- Carries the left end of a 47 kg tap-off box on horizontal busbar trunking. The fitter hooks this end on first, then swings the other end in about an upright line.
- Trunking: top and bottom rails, 240 mm over their outer edges, 30 mm front to back, corners R4. Datum: mid-height between them.
- Box: flat rear wall, 398 mm high, with four M6 studs 18 mm left and right of the strap's middle, 168 mm above and below the datum. The wall must end up 4 mm in front of the rails, which sets the squeeze of a seal.
- Two clamps, 60 mm wide, slide up and down on the same studs, behind the strap. Their path stays free.
- Load: size it for the whole weight, 47 x 9.81 = 461 N, although the other end shares it once the box is home. The centre of mass lies 125 mm in front of the rail's middle and tips the top outward.
- Dry factory hall. 500 a year.

The strap has to carry the box, hold it against tipping and set a 4 mm gap. One piece of 4 mm S235 does all three: laser-cut, bent once and zinc plated. Its thickness is the gap.

The flat part is 60 x 392 mm and bears on both rails. Beside its upper end a wing folds back 90 degrees and stands on the top rail with its cut edge. Between the rail's rounded corners that edge bears on 22 mm: 461 / (4 x 22) = 5 N/mm².

A lip on the wing drops 12 mm behind the rail. It takes the tipping pull, about 461 x 125 / 230 = 250 N. It stands 0.5 mm off the rail and opens to 3.5 mm at its end, so that it finds the rail easily.

The wing's inner face is 36 mm from the middle, 6 mm clear of the sliding clamps. The bend starts 2 mm outside the flat part's edge, so it needs no relief cuts. Four 7 mm holes fit the studs.

The model, in build123d:

```python
"""Hook strap."""

from math import radians, tan
from build123d import *

HEAVY = 4
STUD_HOLE = 7
PM = (-1, 1)
RAIL_Y = 120
RAIL_W = 30
STRAP_W = 60
STUD_SPAN = 36
HOOK_LIP = 12
CLAMP_STUD = 48
CLAMP_HEEL = 12


def span(size, middle=0):
    return middle - size / 2, middle + size / 2


def pad(x, y, z, draft=0, r=0, blend=0, mode=Mode.ADD):
    """A rectangle extruded from z[0] to z[1], drafted that way; r rounds its corners, blend its far end."""
    with BuildPart(mode=Mode.PRIVATE) as feature:
        with BuildSketch() as outline:
            Rectangle(abs(x[1] - x[0]), abs(y[1] - y[0]))
            if r:
                fillet(outline.vertices(), r)
        extrude(amount=abs(z[1] - z[0]), taper=draft)
        if blend:
            fillet(feature.edges().group_by(Axis.Z)[-1], blend)
    add(Pos(sum(x) / 2, sum(y) / 2, z[0]) * Rot(180 * (z[1] < z[0]), 0, 0) * feature.part, mode=mode)


def holes(d, places=((0, 0),), z=(-300, 300), plane=Plane.XY):
    with Locations(*[plane.location * Pos(x, y, sum(z) / 2) for x, y in places]):
        Cylinder(d / 2, abs(z[1] - z[0]), mode=Mode.SUBTRACT)


def folded(plane, points, t, width, r=None):
    """A strip bent along its middle line, with an inside radius of one thickness unless given."""
    points = [plane.from_local_coords(p) for p in points]
    with BuildLine() as path:
        here = points[0]
        for corner, following in zip(points[1:], points[2:]):
            into, out = (corner - here).normalized(), (following - corner).normalized()
            setback = ((r or t) + t / 2) * tan(radians(into.get_angle(out)) / 2)
            Line(here, corner - into * setback)
            here = corner + out * setback
            TangentArc(corner - into * setback, here, tangent=into)
        Line(here, points[-1])
    with BuildSketch(Plane(points[0], x_dir=plane.z_dir, z_dir=points[1] - points[0])) as section:
        Rectangle(width, t)
    sweep(section.sketch, path.wire())


hook = True

half, wing, behind, tip = RAIL_Y + CLAMP_STUD + CLAMP_HEEL + 16, STRAP_W / 2 + 1.5 * HEAVY, HEAVY + RAIL_W + 0.5, 54
with BuildPart() as part:
    pad(span(STRAP_W), span(2 * half), (0, HEAVY), r=4)
    with BuildPart():
        folded(Plane.XZ.offset(-RAIL_Y), [(STRAP_W / 2 - 1, HEAVY / 2), (wing + 2, HEAVY / 2), (wing + 2, tip)], HEAVY, 2 * (half - RAIL_Y))
        with BuildSketch(Plane.YZ) as outline:
            nose = [(RAIL_Y, behind), (RAIL_Y - 6, behind), (RAIL_Y - HOOK_LIP, behind + 3), (RAIL_Y - HOOK_LIP, tip)] if hook else [(RAIL_Y, tip - 8), (RAIL_Y + 5, tip)]
            Polygon((RAIL_Y, 0), *nose, (half - 6, tip), (half - 6, 0), align=None)
            fillet(outline.vertices().group_by(Axis.Y)[-1], 3)
        extrude(amount=STRAP_W, both=True, mode=Mode.INTERSECT)
    holes(STUD_HOLE, [(x, (RAIL_Y + CLAMP_STUD) * j) for x in span(STUD_SPAN) for j in PM])

result = part.part
```
